- Large spur wheel between a servo motor's pinion and the hollow input shaft of a robot's slewing gearbox.
- Pinion: module 2.5, 34 teeth, 20 degrees, 22 mm wide from 1 mm beyond the flange's face, 170 mm from the wheel's axis. Ratio 3:1.
- Input shaft: 95.96 mm spigot, 20 mm long, standing on a 132 mm flange with six M8 threads on a 114 mm circle.
- Backlash 0.2 mm at the pitch circle, shared equally by both wheels.
- Peak torque 152 N m, reversing; about 1,020 rpm.
- Room: 268 mm diameter, 23 mm from the flange to the housing wall. Screw heads with lock washers are 10 mm high.
- Runs in grease. 300 a year.

A 3:1 ratio on 34 teeth needs 102 teeth, and 2.5×(34 + 102)/2 gives the 170 mm centre distance. The outside is 260 mm, 4 mm clear of the room all round.

Peak tooth force is 152 / 0.1275 = 1.2 kN. On the 19 mm of face that the pinion covers, the contact pressure stays below 500 MPa, which tempered 42CrMo4 bears. The wheel is turned and hobbed to size, then only the teeth are induction-hardened, so the disc stays true. The bore is ground.

The 96 mm bore centres on the spigot. The web is 10 mm thick, with six 9 mm holes, and a 220 mm dish sinks the heads and lock washers level with the rim. That leaves 3 mm to the housing wall. The rim keeps about 14 mm below the tooth roots. Each tooth is 0.1 mm thin, this wheel's half of the backlash.

CAD program (CadQuery, mm):

```python
"""J1 gear."""

import math
import cadquery as cq

LEAD = 0.8  # lead-in on every seat and spigot
CLEAR = {3: 3.4, 4: 4.5, 5: 5.5, 6: 6.6, 8: 9, 10: 11, 12: 13.5, 16: 17.5, 20: 22}


def polar(radius, angle, x=0, y=0):
    return x + radius * math.cos(math.radians(angle)), y + radius * math.sin(math.radians(angle))


module = 2.5
gear_teeth = 102
width = 20
spigot = 96  # the gear's bore
screw = 8
pcd = 114
web = 10  # the gear's thickness under its screws
dish = 220  # the recess for their heads
BACKLASH = 0.04  # of the module, off the thickness of each wheel's teeth: 0.1 mm here


def toothed(module, teeth):
    """A spur wheel, 20 degrees, with a tooth on +x."""
    pitch, pressure = module * teeth / 2, math.radians(20)
    base, root, tip = pitch * math.cos(pressure), pitch - 1.25 * module, pitch + module

    def half(r):
        roll = math.acos(min(base / r, 1))
        return math.degrees((math.pi / 2 - BACKLASH) / teeth + math.tan(pressure) - pressure - math.tan(roll) + roll)

    form = root + 0.35 * module
    middle = (form + tip) / 2
    flank = [
        (root, half(form) + math.degrees(0.22 * module / root)),
        (form, half(form)),
        (middle, half(middle)),
        (tip, half(tip)),
    ]
    wheel = cq.Workplane("XY").moveTo(*polar(root, -flank[0][1]))
    for k in range(teeth):
        rise, fall = ([polar(r, 360 * k / teeth + side * a) for r, a in flank] for side in (-1, 1))
        wheel = (
            wheel.lineTo(*rise[1])
            .threePointArc(rise[2], rise[3])
            .lineTo(*fall[3])
            .threePointArc(fall[2], fall[1])
            .lineTo(*fall[0])
            .lineTo(*polar(root, 360 * (k + 1) / teeth - flank[0][1]))
        )
    return wheel.close()


bore = spigot / 2
recess = (
    cq.Workplane("XZ")
    .polyline([
        (0, 0),
        (bore + LEAD, 0),
        (bore, LEAD),
        (bore, web),
        (dish / 2, web),
        (dish / 2, width),
        (0, width),
    ])
    .close()
    .revolve(360, (0, 0, 0), (0, 1, 0))
)
gear_holes = cq.Workplane("XY").polarArray(pcd / 2, 0, 360, 6).circle(CLEAR[screw] / 2).extrude(web)

result = toothed(module, gear_teeth).extrude(width).cut(recess).cut(gear_holes)
```
